- Closes the open back of a frog's hollow eye and shows as a green lid from behind. Each robot has a left and a right eye, so 60 are needed a year.
- Datum: centre of the shell's flat roof surface.
- The eye's rim is a circle 42 across, upright and square to the robot's length. Its middle is 38 behind the datum, 42 to the side and 6.8 below it.
- Below, the lid stands on the shell: a flat roof, an edge rounded to 4.8 about a line 37 out and 4.8 down, then a side that falls 47 in 50.5.
- It is glued to the eye's rim and the shell.
- Light handling, indoors; painted.

A flat back needs only a flat piece, so this is 3 mm card cut to outline and painted green. That thickness gives the cut edge enough width to glue to the shell.

The outline is a circle of 21.5 mm radius, 0.5 mm more than the eye's rim. The small lip hides the joint and forgives a slightly crooked eye. The lower part is cut away along the shell's section, roof, rounded edge and slope, so the lid stands without a gap and sets the eye's height and its distance to the side. It can still slide along the robot, so its front face is glued to a line marked 38 mm behind the datum.

The piece has no front or back. Turned over, the same outline fits the other eye, so one cutting file serves both sides.

The model, in FreeCAD:

```python
"""Eyelid. The green card that closes the back of an eye.

The origin is the middle of the eye's circle, halfway through the card; x points out to the robot's side and y up.
"""

import FreeCAD as App
import Part
from FreeCAD import Vector

ROOF_W = 74
SLOPE_RUN, SLOPE_RISE = 50.5, 47
SKIRT_H = 37
FOLD_R, CARD_T, PAPER_T = 3, 1, 0.8
CORE_OUT = FOLD_R + CARD_T
SKIN_OUT = CORE_OUT + PAPER_T
ROOF_H = SKIRT_H + SLOPE_RISE
EYE_Y = 42
EYE_Z = 82
EYE_R = 21
FACE_CARD_T = 3

lid = Part.makeCylinder(EYE_R + 0.5, FACE_CARD_T, Vector(0, 0, -FACE_CARD_T / 2))
lid.rotate(Vector(0, 0, 0), Vector(0, 0, 1), -90)  # turns the seam down into the part that is cut away

# the shell's section, which it stands on
section = Part.Face(Part.makePolygon([
    Vector(0, ROOF_H, 0),
    Vector(0, SKIRT_H, 0),
    Vector(ROOF_W / 2 + SLOPE_RUN, SKIRT_H, 0),
    Vector(ROOF_W / 2, ROOF_H, 0),
    Vector(0, ROOF_H, 0),
]))
roof = section.makeOffset2D(SKIN_OUT)
roof = roof.translated(Vector(-EYE_Y, -EYE_Z, -FACE_CARD_T)).extrude(Vector(0, 0, 2 * FACE_CARD_T))

result = lid.cut(roof).removeSplitter()
Part.show(result)
```
